This part heats wafer-drying nitrogen, 140 l/min at up to 2.4 bar, from 20 to about 77 °C and spreads it over eight jets in a bowl. It sits on a gasket, which has a 13 mm hole at each jet, on a 36 × 162 mm pad, whose 3 mm jet feeds lie on the centre line at 17 mm pitch, with six M4 threads 13 mm to each side, at the middle and 60 mm to front and rear. A heater enters at the rear with an M20 × 1.5 thread and a 9.5 mm sheath 142 mm long, whose spiral fin, 17.8 mm across, begins 39 mm from its head; a cut-out with an M10 × 1 thread needs its 5 × 32 mm probe in the outgoing gas, a G1/4 elbow brings the gas, and an M4 clip holds a cable. No aluminium, brass or lubricant may touch the gas, and output is 300 a year.

All gas must pass the heater, then the cut-out's probe, then the jets. I mill one block of 316L, 36 × 162 × 39 mm.

The heater's bore is 18, just 0.1 clear of the fin, so the gas has to wind along the spiral. It enters 50 behind the middle, beyond the fin's rear end, and runs forward. At the front it drops past the probe into an 8.5 hole, so the cut-out feels the gas that really leaves. The drop ends in a plenum 9 wide, 6 deep and 143 long, enough to reach both the drop and all eight jets.

The bore lies 18 above the gasket's face, which leaves 3 over the plenum. Above it 12 remain, for the G1/4 thread, 10 deep, and the cut-out's, 9 deep. Six through holes take M4 screws: over a 13 mm wide strip, 2.4 bar lifts with 0.24 × 143 × 13 = 446 N, or 74 N a screw.

CAD program (build123d, mm):

```python
"""Gas manifold. Gas enters at the rear, runs forward along the heater, and drops past the cut-out's probe into a plenum over the jets."""

import math
from build123d import *

CLEAR = {3: 3.4, 4: 4.5, 5: 5.5, 6: 6.6, 8: 9}
PITCH = {3: 0.5, 4: 0.7, 5: 0.8, 6: 1, 8: 1.25, 10: 1, 12: 1.75, 16: 1.5, 20: 1.5, 13.16: 1.337, 20.96: 1.814}
G14, G12 = 13.16, 20.96  # pipe threads G1/4 and G1/2, ISO 228
MANIFOLD_L = 162
MANIFOLD_W = 36
MANIFOLD_SCREWS = [(x, y) for x in (-13, 13) for y in (-60, 0, 60)]
PORT_TAP = 10
GAS_H, GAS_BORE_H, GAS_BORE_D, GAS_BORE_L, GAS_INLET_Y = 39, 18, 18, 152, 50
HEATER_THREAD = 20
HEATER_TAP = 13
GAS_DROP_Y = -66
GAS_DROP_D = 8.5
PLENUM_W = 9
PLENUM_L = 143
PLENUM_H = 6
CUTOUT_THREAD = 10
CUTOUT_TAP = 9
LEAD_CLIP_AT = (30, 27)
LEAD_CLIP_TAP = 7.5
X, Y, Z = Vector(1, 0, 0), Vector(0, 1, 0), Vector(0, 0, 1)
ON_BASE = (Align.CENTER, Align.CENTER, Align.MIN)
CUT = Mode.SUBTRACT


def boss(points, along, diameter, length, mode=Mode.ADD):
    with Locations(*[Plane(Vector(p), z_dir=along) for p in points]):
        Cylinder(diameter / 2, length, align=ON_BASE, mode=mode)


def drill(points, along, diameter, depth):
    boss(points, along, diameter, depth, CUT)


def core(size):
    """The drill for a thread."""
    return {G14: 11.8, G12: 19}.get(size, round(size - PITCH[size], 1))


def tap(points, along, size, depth):
    """Blind tapped holes: the thread, and the core hole two pitches further."""
    drill(points, along, size, depth)
    drill(points, along, core(size), depth + 2 * PITCH[size])


def outline(points):
    """A face through corners (x, y) or (x, y, radius)."""
    face = Face(Wire.make_polygon([p[:2] for p in points]))
    for x, y, *radius in points:
        if radius:
            face = face.fillet_2d(radius[0], [face.vertices().sort_by_distance((x, y, 0))[0]])
    return face


def oblong(x, y, width, length, *radius):
    return outline([(x + sx * width / 2, y + sy * length / 2, *radius) for sx, sy in ((-1, -1), (1, -1), (1, 1), (-1, 1))])


def prism(face, start, end, plane=Plane.XY, mode=Mode.ADD):
    """A sketch on a plane, extruded between two distances from it."""
    extrude(plane.offset(start) * face, abs(end - start), dir=plane.z_dir * math.copysign(1, end - start), mode=mode)


MANIFOLD_SHAPE = (0, 0, MANIFOLD_W, MANIFOLD_L, 3)

rear, inlet, cutout = [(0, MANIFOLD_L / 2, GAS_BORE_H)], [(0, GAS_INLET_Y, GAS_H)], [(0, GAS_DROP_Y, GAS_H)]
with BuildPart() as p:
    prism(oblong(*MANIFOLD_SHAPE), 0, GAS_H)
    drill(rear, -Y, GAS_BORE_D, GAS_BORE_L)
    tap(rear, -Y, HEATER_THREAD, HEATER_TAP)
    with BuildSketch():
        SlotOverall(PLENUM_L, PLENUM_W, rotation=90)
    extrude(amount=PLENUM_H, mode=CUT)
    drill([(0, GAS_DROP_Y)], Z, GAS_DROP_D, GAS_BORE_H)
    drill(inlet, -Z, G14, PORT_TAP)
    drill(inlet, -Z, core(G14), GAS_H - GAS_BORE_H)
    drill(cutout, -Z, CUTOUT_THREAD, CUTOUT_TAP)
    drill(cutout, -Z, core(CUTOUT_THREAD), GAS_H - GAS_BORE_H)
    drill(MANIFOLD_SCREWS, Z, CLEAR[4], GAS_H)
    tap([(-MANIFOLD_W / 2, *LEAD_CLIP_AT)], X, 4, LEAD_CLIP_TAP)

result = p.part
```
